A hand-cranked jack stands on the floor beam of a pulling rig, and this part seats it there and keeps it from shifting. The beam is 40 mm wide and 50 mm high. A 10 mm cross pin runs through it 25 mm below its top face and 44 mm from the jack's middle, toward the crank. On top, the part is fixed to a flat 3 mm steel plate, 133 by 75 mm. Two M6 countersunk screws (90° heads, 13.44 mm across) come up from the beam side, 35 mm either side of the middle, through 9.5 mm holes in that plate. The heads must not touch the beam. The jack presses down with 3.9 kN, and a leaning push adds 0.34 kN along the beam. The workshop is damp at times; 20,000 are needed a year.

The thrust should go straight into the beam and leave the pin only the 0.34 kN, so I make a channel whose back lies on the beam's top face. It is 3 mm S235, pierced, countersunk, bent and cut off in a progressive die, then spot welded to the plate and powder coated.

Inside it is 41 mm wide, which leaves the 40 mm beam a little room after coating. The cheeks are 39 mm high at the pin end, enough for 11 mm of metal from the centre of the 10.5 mm hole to the edge. Past the middle nothing needs that height, so they taper to 26 mm.

The screw heads are 3.7 mm deep, more than the sheet. I countersink to 13.5 mm and leave a 9.5 mm hole behind, so the cone's small end runs on into the plate's hole and the head lies flush.

CAD program (CadQuery, mm):

```python
"""Bracket channel."""

import cadquery as cq

BRACKET_T, BRACKET_BEND_R = 3, 3
CHANNEL_L, CHANNEL_H, CHANNEL_LOW_H, TAPER_X, CHANNEL_R, NOSE_R = 110, 39, 26, 5, 10, 4
CHANNEL_W, BEAM_H = 47, 50  # its back seats on a GB/T 6728 hollow section of 50 x 40, drilled on its centre line
BOLT_X = 35
SINK_D = 13.5
SINK_HOLE_D = 9.5
CROSS_PIN_X = -44
CROSS_PIN_Z = CHANNEL_H - BRACKET_T - BEAM_H / 2
CROSS_HOLE_D = 10.5


def bent_block(width, height, r):
    """A block that stands on the origin, its long top edges rounded."""
    return (
        cq.Workplane("XY")
        .box(CHANNEL_L, width, height, centered=(True, True, False))
        .edges("|X and >Z")
        .fillet(r)
    )


def channel_cheek():
    """The channel from the side, its back at the top."""
    end = CHANNEL_L / 2
    return (
        cq.Workplane("XZ")
        .polyline([(-end, 0), (TAPER_X, 0), (end, CHANNEL_H - CHANNEL_LOW_H), (end, CHANNEL_H), (-end, CHANNEL_H)])
        .close()
        .moveTo(CROSS_PIN_X, CROSS_PIN_Z)
        .circle(CROSS_HOLE_D / 2)
        .extrude(CHANNEL_W, both=True)
        .edges("|Y").edges(">X").edges("<Z")
        .fillet(NOSE_R)
        .edges("|Y and <Z")
        .fillet(CHANNEL_R)
    )


channel = (
    bent_block(CHANNEL_W, CHANNEL_H, BRACKET_BEND_R + BRACKET_T)
    .cut(bent_block(CHANNEL_W - 2 * BRACKET_T, CHANNEL_H - BRACKET_T, BRACKET_BEND_R))
    .intersect(channel_cheek())
)

# the bolt heads sink into the inside of the back
inside = cq.Workplane(cq.Plane(origin=(0, 0, CHANNEL_H - BRACKET_T), xDir=(1, 0, 0), normal=(0, 0, -1)))
result = (
    channel.copyWorkplane(inside)
    .pushPoints([(-BOLT_X, 0), (BOLT_X, 0)])
    .cskHole(SINK_HOLE_D, SINK_D, 90)
)
```
